The front cover of a scrubber's steering column is a shell of 3.2 mm ABS with no screw visible from the front. Four of these parts stand behind it and give the screws something to grip.

Datum: the front face of a steel bracket.
- Cover: its flat inner face is 81.8 mm ahead.
- Bracket: 5 mm thick, with a 6.6 mm hole on the part's axis. An M6 screw comes from behind and reaches 11 mm past the front face.
- Load: 50 N sideways on each when someone leans on the cover.
- The cover comes off for service, so the thread must survive repeated use.
- No mark may show on the cover's outside.
- Indoors, 5 to 40 °C, splashes.
- 2,000 a year.

No fixing may show in front, so the block is glued to the cover's inner face. That settles the material: ABS bonds to ABS with solvent cement, and both grow alike with heat.

A round rod of 22 mm is sawn to 81.8 mm and drilled, with no mould to pay for. If 50 N acts sideways at the bracket, the glued face sees 50 × 81.8 = 4.1 N m. On 1,045 mm³ that is 3.9 MPa, which a solvent joint should carry.

An M6 thread cut in ABS would wear out, so the bracket end has a hole 8.4 mm wide and 15 deep for a brass insert pressed in hot. The insert is 9 mm over its knurl. In a hole of 9 mm hardly any plastic would melt into it, and it could turn or pull out, so the hole is drilled 0.6 mm smaller. The 11 mm of screw end inside it. Around the insert 6.5 mm of plastic remain, enough not to split. The rest of the rod stays solid, which gives the glue its full face.

The model, in FreeCAD:

```python
"""Nose block."""

import FreeCAD as App
import Part
from FreeCAD import Vector

WING_Y = 1024
NOSE_WALL = 3.2
NOSE_Y = 1114
POST_T = 5

NOSE_BLOCK = NOSE_Y - NOSE_WALL - WING_Y - POST_T

boss = Part.makeCylinder(11, NOSE_BLOCK)
boss = boss.cut(Part.makeCylinder(4.2, 15))  # the hole is 0.6 narrower than the insert's knurl, which melts into it

result = boss
Part.show(result)
```
